- 100,000 a year, for a servo camera mount: one half of the turning yoke. It encloses one side of an inverted pan servo and carries the tilt servo's horn.
- Datum: pan axis x = 0, forward positive; heights from the host; y outward from the joint plane.
- Opposite half: sockets 3.5 mm across and 1.8 mm deep at x −9.15 and 19.85, height 21.4. Tapping screws of 2 mm come through them, 6.6 mm past the joint.
- Pan servo: centred at x 5.35, up to 23.1 mm long, 11.5 to 12.5 mm wide; tabs to 32.2 mm, at heights 17 to 19.5.
- Tilt horn: axis at x 28.2, height 41. Its 1.6 mm arm starts at y 17.4, reaches 13 mm rearward and narrows to 4.3 mm; its 7 mm hub reaches in to y 14.6. Countersunk 1.4 × 4 mm screws enter from inside, 6.2 and 10.2 mm behind the axis.
- The tilt servo turns within y 14.4. The platform's plate turns with it, reaches y 17.4 and passes over and in front of the arm's end, 6.5 mm from the tilt axis.
- Stall torque: 0.16 N m.

Two things have to be held here: a servo of uncertain width, and a horn that takes the full stall torque.

For the servo, the tab slot is 6.6 mm deep from the joint, with slender ribs whose crests stand at 5.75 mm. An 11.5 mm servo just touches them, and a 12.5 mm one crushes them by 0.5 mm.

The horn lies in a rimmed recess outside the arm, with its hub in a 7.2 mm hole. The arm is 2.4 mm thick: with the 1.6 mm horn, that makes the screw's 4 mm. The hub has 0.1 mm of play in its hole, so the two screws, 4 mm apart, may have to hold the torque alone, at 0.16 / 0.004 = 40 N each. On the 1.6 mm nylon horn that is 40 / (1.4 × 1.6) = 18 MPa, less than half of what moist PA6 yields at. The arm's inner face, at y 15, clears the tilt servo by 0.6 mm.

Spigots of 3.4 mm enter the opposite sockets and align the tilt axis. Blind 1.6 mm pilots run through them for the screws.

Injection-moulded PA6 takes formed threads and lets the ribs crush. Everything draws along y, without side cores.

The model, in FreeCAD:

```python
"""Horn half. Here x is forward from the pan axis, y is the height above the host, and z is outward from the joint plane (the brief's y)."""

import FreeCAD as App
import Part
from FreeCAD import Vector
from math import acos, cos, pi, radians, sin, tan

DRAFT = 0.5
SLOPE = tan(radians(DRAFT))
LEAD_IN = 0.3
MARK = 0.1  # the step that an ejector leaves on a face
SERVO_L = 22.5
SERVO_W = 11.8
SHAFT_TO_END = 5.9
SERVO_MID = SERVO_L / 2 - SHAFT_TO_END
TAB_Z = 16
SERVO_H = 30.9
TAB_SPAN = 31.8
TAB_T = 2.5
TAB_PITCH = 27.8
TAB_CORNER = 0.6
HUB_D = 7
HORN_FLOOR = 0.7
HORN_RECESS = 0.9
HORN_REACH = SERVO_H + HORN_FLOOR + HORN_RECESS  # servo's bottom to the horn's outer face
HORN_PITCH = 2
SINGLE_FIRST = 4.2
SCREW_CLEAR = 2.2
SCREW_PILOT = 1.6
HORN_SCREW_CLEAR = 1.6
HORN_SCREW_HEAD = 2.8
BASE_T = 3
HORN_PLAY = 0.1
PAN_SERVO_Z = BASE_T + HORN_REACH
CRADLE_L, CRADLE_HALF, CRADLE_BOTTOM, CRADLE_TOP, CRADLE_CORNER = 35, 10, 15.3, 24.6, 2
CRADLE_REAR, CRADLE_FRONT = SERVO_MID - CRADLE_L / 2, SERVO_MID + CRADLE_L / 2
CRADLE_WALL, CRADLE_EDGE, BEVEL_L, BEVEL_H, FRONT_BEVEL = 1.8, 0.8, 2.8, 1.4, 0.8
WELL_L, WELL_W, TAB_SLOT_L, TAB_SLOT_H = 23.3, 12.7, 32.5, 2.9  # for SG90 bodies to 23.1 x 12.5 and tabs to 32.2
TAB_SLOT_W = 13.2  # wider than the well, so that a crushed rib has room to spread
TAB_SLOT_Z = PAN_SERVO_Z - TAB_Z + SERVO_W / 2 * SLOPE - TAB_SLOT_H / 2  # the slots' roofs rest on the tabs
CRUSH = 0.15  # of each rib on a servo 11.8 wide: they reach one of 11.5, and one of 12.5 flattens them further
CRUSH_PITCH, CRUSH_L, CRUSH_FOOT, CRUSH_CREST = 24, 0.6, 0.6, 0.2  # slender, so that the yoke screws shut the seam on the widest servo
TAPER_START, TAPER_RADII = 1, (0.2, 0.6)
SPIGOT_D = 3.4
SPIGOT_H = 1.5
LEDGE_Z, CREASE_Z, LEDGE_ROOT, LEDGE_FRONT = 22.4, 26.7, 0.5, CRADLE_FRONT + 0.3
HORN_ARM_OUT = 17.4
HORN_ARM_T = 2.4
ARM_EDGE = 0.3
TILT_X, TILT_Z = 28.2, 41  # the tilt servo's lower tab passes the pan servo by 1.1, and by 0.5 if both are of the largest size
TIP_R, NECK_R = 4.9, 1.8
ARM_TOP_ANGLE, ARM_BACK_ANGLE, KNEE_X, KNEE_R = 6.5, 36.5, 14, 3
WINDOW_FRONT, WINDOW_KNEE, WINDOW_BOTTOM, WINDOW_TOP, WINDOW_R = 18, 13.5, 27.4, 37, 1.2
GUSSET_PITCH, GUSSET_T, GUSSET_H = 14.2, 1.4, 2.8
YOKE_SCREW_PITCH = 29
YOKE_SCREW_Z = 21.4
YOKE_PILOT_DEPTH = 8
RIM_R, RIM_END_R, RIM_LENGTH, RIM_WALL, RIM_H = 4.5, 3.05, 11.3, 0.8, 1.7
HORN_SCREWS = [SINGLE_FIRST + HORN_PITCH, SINGLE_FIRST + 3 * HORN_PITCH]
ARM_EJECTOR_D = 3.2
ARM_EJECTORS = [(20.7, 36.3), (12.5, 40)]


def outline(corners, z=0.0, inset=0.0):
    """A closed wire at height z round corners (x, y, radius), which run counterclockwise, with its sides moved inward by inset."""
    points = [Vector(x, y, z) for x, y, r in corners]
    sides = [(points[(i + 1) % len(points)] - points[i]).normalize() for i in range(len(points))]
    inward = [Vector(-side.y, side.x, 0) for side in sides]
    bends = []
    for i, (x, y, r) in enumerate(corners):
        a, b = inward[i - 1], inward[i]
        miter = (a + b) * (1 / (1 + a.dot(b)))
        if r == 0:
            start = middle = end = points[i] + miter * inset
        else:
            turn = 1 if a.cross(b).z > 0 else -1
            centre, reach = points[i] + miter * (turn * r), inset - turn * r
            start, middle, end = centre + a * reach, centre + (a + b).normalize() * reach, centre + b * reach
        if bends and bends[-1][2].distanceToPoint(start) < 1e-6:
            # two corners on one circle make a single arc
            bends[-1] = (bends[-1][0], start, end)
        else:
            bends.append((start, middle, end))
    edges = []
    for i, (start, middle, end) in enumerate(bends):
        if start.distanceToPoint(end) > 1e-6:
            edges.append(Part.Arc(start, middle, end).toShape())
        edges.append(Part.LineSegment(end, bends[(i + 1) % len(bends)][0]).toShape())
    return Part.Wire(edges)


def drafted(corners, height, taper=DRAFT, z=0.0):
    """A solid that stands on an outline and narrows upward."""
    top = outline(corners, z + height, height * tan(radians(taper)))
    return Part.makeLoft([outline(corners, z), top], True, True)


def rectangle(x, y, length, width, r=0):
    """The corners of a rectangle centred on x, y."""
    return [(x + i * length / 2, y + j * width / 2, r) for i, j in ((-1, -1), (1, -1), (1, 1), (-1, 1))]


def prism(points, direction):
    return Part.Face(Part.makePolygon(points + points[:1])).extrude(direction)


def side_prism(profile, x, half_length):
    """A profile of points (y, z), extruded both ways from x."""
    return prism([Vector(x - half_length, y, z) for y, z in profile], Vector(2 * half_length, 0, 0))


def polar(radius, angle):
    return radius * cos(angle), radius * sin(angle)


def teardrop(big, small, length):
    """Two circles joined by their tangents, the small one toward -x."""
    touch = pi - acos((big - small) / length)
    (bx, by), (sx, sy) = polar(big, touch), polar(small, touch)
    return Part.Wire([
        Part.Arc(Vector(bx, -by, 0), Vector(big, 0, 0), Vector(bx, by, 0)).toShape(),
        Part.LineSegment(Vector(bx, by, 0), Vector(sx - length, sy, 0)).toShape(),
        Part.Arc(Vector(sx - length, sy, 0), Vector(-length - small, 0, 0), Vector(sx - length, -sy, 0)).toShape(),
        Part.LineSegment(Vector(sx - length, -sy, 0), Vector(bx, -by, 0)).toShape(),
    ])


def countersink(sink):
    """Hole for a countersunk horn screw whose head lies sink deep, from z = 0 up."""
    head, shank = HORN_SCREW_HEAD / 2, HORN_SCREW_CLEAR / 2
    profile = [(0, -1), (head, -1), (head, sink), (shank, sink + head - shank), (shank, BASE_T), (0, BASE_T)]
    points = [Vector(x, 0, z) for x, z in profile]
    return Part.Face(Part.makePolygon(points + points[:1])).revolve(Vector(0, 0, 0), Vector(0, 0, 1), 360)


def yoke_outline():
    """Ledge and arm as seen from the side."""
    top = radians(ARM_TOP_ANGLE)
    touch = (TILT_X - TIP_R * sin(top), TILT_Z + TIP_R * cos(top))
    knee = (KNEE_X, touch[1] - (touch[0] - KNEE_X) * tan(top))
    heel = (CRADLE_REAR, knee[1] - (KNEE_X - CRADLE_REAR) * tan(radians(ARM_BACK_ANGLE)))
    tip = TILT_X + TIP_R
    return [(*knee, KNEE_R), (*heel, 0), (CRADLE_REAR, CRADLE_BOTTOM, 0), (LEDGE_FRONT, CRADLE_BOTTOM, 0),
            (LEDGE_FRONT, TILT_Z - TIP_R, NECK_R), (tip, TILT_Z - TIP_R, TIP_R), (tip, touch[1] + (tip - touch[0]) * tan(top), TIP_R)]


def yoke_trough(out, thick, margin=3):
    """The room above the cradle and inside the arm, with the bevels on the cradle's two ends."""
    inner, fall = out - thick, BEVEL_H / BEVEL_L
    crease = CREASE_Z + thick * tan(radians(22.5))
    rear, front, high = CRADLE_REAR - margin, TILT_X + TIP_R + margin, TILT_Z + TIP_R + margin
    low = CRADLE_TOP - BEVEL_H - fall
    ridge = 0.001  # all but sharp at the joint plane, and rounder as the draft goes outward
    trough = drafted([(rear, low, 0), (CRADLE_REAR - 1, low, 0), (CRADLE_REAR + BEVEL_L, CRADLE_TOP, ridge),
                      (LEDGE_FRONT - FRONT_BEVEL, CRADLE_TOP, ridge), (LEDGE_FRONT + 1, CRADLE_TOP - FRONT_BEVEL - 1, 0),
                      (front, CRADLE_TOP - FRONT_BEVEL - 1, 0), (front, high, 0), (rear, high, 0)], out)
    return trough.common(side_prism([(crease - inner, 0), (high + 1, 0), (high + 1, inner), (crease, inner)], 0, 2 * front))


def crush_ribs():
    """Ribs in the tab slots. They centre the servo by its solid tabs and hold it without play, so that its hollow case isn't squeezed."""
    floor, side = TAB_SLOT_W / 2, SERVO_W / 2
    crest, foot = CRUSH_CREST / 2, CRUSH_FOOT / 2

    def radius(z):
        return TAPER_RADII[0] + (TAPER_RADII[1] - TAPER_RADII[0]) * (z - TAPER_START) / (floor - TAPER_START)
    end = TAB_SPAN / 2 - CRUSH + radius(side - TAB_CORNER)
    under = PAN_SERVO_Z - TAB_Z - TAB_T + CRUSH - radius(side)
    # ridges against the tabs' sides
    profile = [(-foot, floor), (-crest, side - CRUSH), (crest, side - CRUSH), (foot, floor)]
    ribs = [prism([Vector(SERVO_MID + CRUSH_PITCH / 2 + x, TAB_SLOT_Z - CRUSH_L / 2, z) for x, z in profile], Vector(0, CRUSH_L, 0))]
    # tapered half rounds against their ends and from below
    for x, y in ((SERVO_MID + end, TAB_SLOT_Z), (SERVO_MID + TAB_PITCH / 2, under)):
        ribs.append(Part.makeCone(*TAPER_RADII, floor - TAPER_START, Vector(x, y, TAPER_START)))
    return ribs + [rib.mirror(Vector(SERVO_MID, 0, 0), Vector(1, 0, 0)) for rib in ribs]


def servo_room():
    """The servo's well through the cradle, the ribbed slots for its tabs, and the coring of the side wall."""
    middle, high = (SERVO_MID, (CRADLE_BOTTOM + CRADLE_TOP) / 2), CRADLE_TOP - CRADLE_BOTTOM
    well = drafted(rectangle(*middle, WELL_L, high + 2), WELL_W / 2)
    slots = drafted(rectangle(SERVO_MID, TAB_SLOT_Z, TAB_SLOT_L, TAB_SLOT_H), TAB_SLOT_W / 2)
    # lead-ins for the servo's ends, and for its tabs along the lower lip
    well_lead = drafted(rectangle(*middle, WELL_L + 2 * LEAD_IN, high + 2), 2 * LEAD_IN, 45)
    slot_lead = drafted(rectangle(SERVO_MID, TAB_SLOT_Z - LEAD_IN, TAB_SLOT_L + 2 * LEAD_IN, TAB_SLOT_H), 2 * LEAD_IN, 45)
    coring = drafted(rectangle(*middle, SERVO_L - 1, high - 2 * CRADLE_WALL, 0.8),
                     CRADLE_HALF - CRADLE_WALL - WELL_W / 2, 2 * DRAFT, WELL_W / 2)
    room = well.multiFuse([slots, well_lead, slot_lead, coring]).removeSplitter()
    return room.cut(crush_ribs())


def yoke_screw_spots(z=0.0):
    return [Vector(SERVO_MID + way * YOKE_SCREW_PITCH / 2, YOKE_SCREW_Z, z) for way in (-1, 1)]


def cradle():
    """Half of the box round the pan servo, up to the ledge."""
    box = drafted([(CRADLE_REAR, CRADLE_BOTTOM, CRADLE_CORNER), (CRADLE_FRONT, CRADLE_BOTTOM, CRADLE_CORNER),
                   (CRADLE_FRONT, LEDGE_Z + 0.5, 0), (CRADLE_REAR, LEDGE_Z + 0.5, 0)], CRADLE_HALF)
    rim = [e for e in box.Edges if e.CenterOfMass.z > CRADLE_HALF - 0.01 and e.CenterOfMass.y < LEDGE_Z]
    return box.makeFillet(CRADLE_EDGE, rim)


def yoke_half(out, thick):
    """What both halves share: half the cradle, the ledge with its gussets, and the windowed arm."""
    ledge = out - (CREASE_Z - LEDGE_Z)

    def on_outer_side(edge):
        """The edges round the arm's outer face and its window, and down the ends of the slope."""
        ends = [vertex.Point for vertex in edge.Vertexes]
        crease = all(abs(end.y - CREASE_Z) < 0.01 for end in ends)
        return not crease and all(abs(end.z - min(out, out + end.y - CREASE_Z)) < 0.01 for end in ends)
    half = drafted(yoke_outline(), out)
    # the ledge stands out over the cradle and rises at 45 degrees to the arm
    half = half.cut(side_prism([(0, 0), (LEDGE_Z, 0), (LEDGE_Z, ledge), (CREASE_Z + 1, out + 1), (0, out + 1)], 0, 2 * TILT_X))
    half = half.fuse(cradle()).removeSplitter()
    half = half.cut(yoke_trough(out, thick))
    tip = WINDOW_KNEE - (WINDOW_TOP - WINDOW_BOTTOM) / tan(radians(ARM_BACK_ANGLE))
    window = outline([(tip, WINDOW_BOTTOM, WINDOW_R), (WINDOW_FRONT, WINDOW_BOTTOM, WINDOW_R),
                      (WINDOW_FRONT, WINDOW_TOP, WINDOW_R), (WINDOW_KNEE, WINDOW_TOP, WINDOW_R)], out)
    half = half.cut(Part.Face(window).extrude(Vector(0, 0, -thick - 1))).removeSplitter()
    half = half.makeFillet(ARM_EDGE, [e for e in half.Edges if ledge + 0.1 < e.CenterOfMass.z < out + 0.1 and on_outer_side(e)])
    half = half.cut([Part.makeCylinder(ARM_EJECTOR_D / 2, MARK, Vector(x, y, out - thick)) for x, y in ARM_EJECTORS])
    gussets = [side_prism([(LEDGE_Z - GUSSET_H, CRADLE_HALF), (LEDGE_Z, CRADLE_HALF), (LEDGE_Z, ledge)],
                          SERVO_MID + way * GUSSET_PITCH / 2, GUSSET_T / 2) for way in (-1, 1)]
    # blend under the ledge
    x, reach = SERVO_MID - YOKE_SCREW_PITCH / 2 - 1, LEDGE_ROOT * cos(pi / 4)
    root = Vector(x, LEDGE_Z, CRADLE_HALF)
    upper, lower = Vector(x, LEDGE_Z, CRADLE_HALF + LEDGE_ROOT), Vector(x, LEDGE_Z - LEDGE_ROOT, CRADLE_HALF)
    hollow = Vector(x, LEDGE_Z - LEDGE_ROOT + reach, CRADLE_HALF + LEDGE_ROOT - reach)
    profile = Part.Wire([Part.LineSegment(root, upper).toShape(), Part.Arc(upper, hollow, lower).toShape(),
                         Part.LineSegment(lower, root).toShape()])
    blend = Part.Face(profile).extrude(Vector(YOKE_SCREW_PITCH + 2, 0, 0))
    half = half.multiFuse(gussets + [blend]).removeSplitter()
    return half.cut(servo_room())


def spigots():
    """One round each yoke screw. They bring the halves, and with them the two ends of the tilt axis, into line."""
    pegs = []
    for spot in yoke_screw_spots(-SPIGOT_H):
        peg = Part.makeCylinder(SPIGOT_D / 2, SPIGOT_H, spot)
        pegs.append(peg.makeChamfer(LEAD_IN, [e for e in peg.Edges if e.CenterOfMass.z < -SPIGOT_H + 0.01]))
    return pegs


def yoke_pilots():
    """Blind holes through the spigots, in which the yoke screws form their threads."""
    depth = SPIGOT_H + YOKE_PILOT_DEPTH
    pilots = []
    for spot in yoke_screw_spots(-SPIGOT_H):
        pilot = Part.makeCone(SCREW_PILOT / 2 + depth / 2 * SLOPE, SCREW_PILOT / 2 - depth / 2 * SLOPE, depth, spot)
        pilots.append(pilot.fuse(Part.makeCone(SCREW_CLEAR / 2, SCREW_PILOT / 2, LEAD_IN, spot)))
    return pilots


def horn_screw_holes():
    return [countersink(0).translated(Vector(TILT_X - r, TILT_Z, HORN_ARM_OUT - HORN_ARM_T)) for r in HORN_SCREWS]


half = yoke_half(HORN_ARM_OUT, HORN_ARM_T)
# rimmed recess for the single horn, with the hole for its hub
rim = Part.Face(teardrop(RIM_R, RIM_END_R, RIM_LENGTH)).extrude(Vector(0, 0, RIM_H))
rim = rim.cut(Part.Face(teardrop(RIM_R - RIM_WALL, RIM_END_R - RIM_WALL, RIM_LENGTH)).extrude(Vector(0, 0, RIM_H)))
rim = rim.makeFillet(ARM_EDGE, [e for e in rim.Edges if e.CenterOfMass.z > RIM_H - 0.01])
half = half.fuse(rim.translated(Vector(TILT_X, TILT_Z, HORN_ARM_OUT)))
half = half.cut(Part.makeCylinder(HUB_D / 2 + HORN_PLAY, HORN_ARM_T, Vector(TILT_X, TILT_Z, HORN_ARM_OUT - HORN_ARM_T)))
half = half.cut(horn_screw_holes())
half = half.multiFuse(spigots())
half = half.cut(yoke_pilots())

result = half.removeSplitter()
Part.show(result)
```
